The gripper of a small robot arm hangs on the last servo's horn through this piece. Origin: the centre of the horn's face, Z outward along the roll axis.

- Horn: 20 mm across, M3 threads on a 14 mm circle, at 45° to X and Y. Its centre screw has a head 5.6 mm across that stands proud of the face.
- Gripper plate: 3 mm thick, parallel to the roll axis, its near face at y = −1 and its edge at z = 5.2. It has two M3 holes at z = 9, x = ±6.2.
- M3 pan heads are 5.6 mm across and 2.4 high.
- The servo can stall at 1.47 N m about Z. The gripper and its load add 0.16 N m of bending.
- Nothing may stand out past the horn's rim.
- 200 a year, for use in classrooms.

Two faces at right angles have to carry a stall torque within a 20 mm circle. I mill the piece from 6061-T6 bar stock as a disc 2.5 mm thick with a tongue 3 mm thick that ends at z = 12.5.

The horn screws' heads end at z = 4.9, just short of the gripper plate. The tongue runs from y = −1, where the plate lies on it, to y = 2, which leaves 0.15 mm beside the heads on that side.

A 6 mm bore clears the horn's centre screw and runs on through the tongue, so a driver still reaches that screw while the gripper plate is off. It splits the tongue into two prongs about 7 mm wide. At stall each takes 1470 / 12.4 = 119 N at 6.5 mm from its root, which gives about 73 MPa in bending, and the gripper's weight adds about 8. The alloy yields near 270. All screw holes are 3.2 mm.

The model, in build123d:

```python
"""Wrist flange. The tool face: four M3 on the horn's 14 circle. Z is the roll axis, and the gripper plate lies on the tongue."""

import math
from build123d import *

HORN_D = 20
HORN_CIRCLE = 14
M3_CLOSE = 3.2
FLANGE_T, FLANGE_BORE, TONGUE_L, TONGUE_T, TONGUE_UP = 2.5, 6, 12.5, 3, 1
TONGUE_HOLES = [(9, -6.2), (9, 6.2)]
UP = (Align.CENTER, Align.CENTER, Align.MIN)


def polar(r, angle, at=(0, 0)):
    return at[0] + r * math.cos(math.radians(angle)), at[1] + r * math.sin(math.radians(angle))


def cross(r, start=0):
    return [polar(r, start + 90 * k) for k in range(4)]


with BuildPart() as p:
    Cylinder(HORN_D / 2, TONGUE_L, align=UP)
    with BuildSketch(Plane.XY.offset(FLANGE_T)):
        Rectangle(2 * HORN_D, 2 * HORN_D)
        with Locations((0, -TONGUE_UP)):
            Rectangle(2 * HORN_D, TONGUE_T, align=(Align.CENTER, Align.MIN), mode=Mode.SUBTRACT)
    extrude(amount=TONGUE_L, mode=Mode.SUBTRACT)
    Hole(FLANGE_BORE / 2)
    with Locations(*cross(HORN_CIRCLE / 2, 45)):
        Hole(M3_CLOSE / 2)
    with BuildSketch(Plane.XZ.offset(TONGUE_UP)):
        with Locations(*[(y, x) for x, y in TONGUE_HOLES]):
            Circle(M3_CLOSE / 2)
    extrude(amount=-TONGUE_T, mode=Mode.SUBTRACT)

result = p.part
```
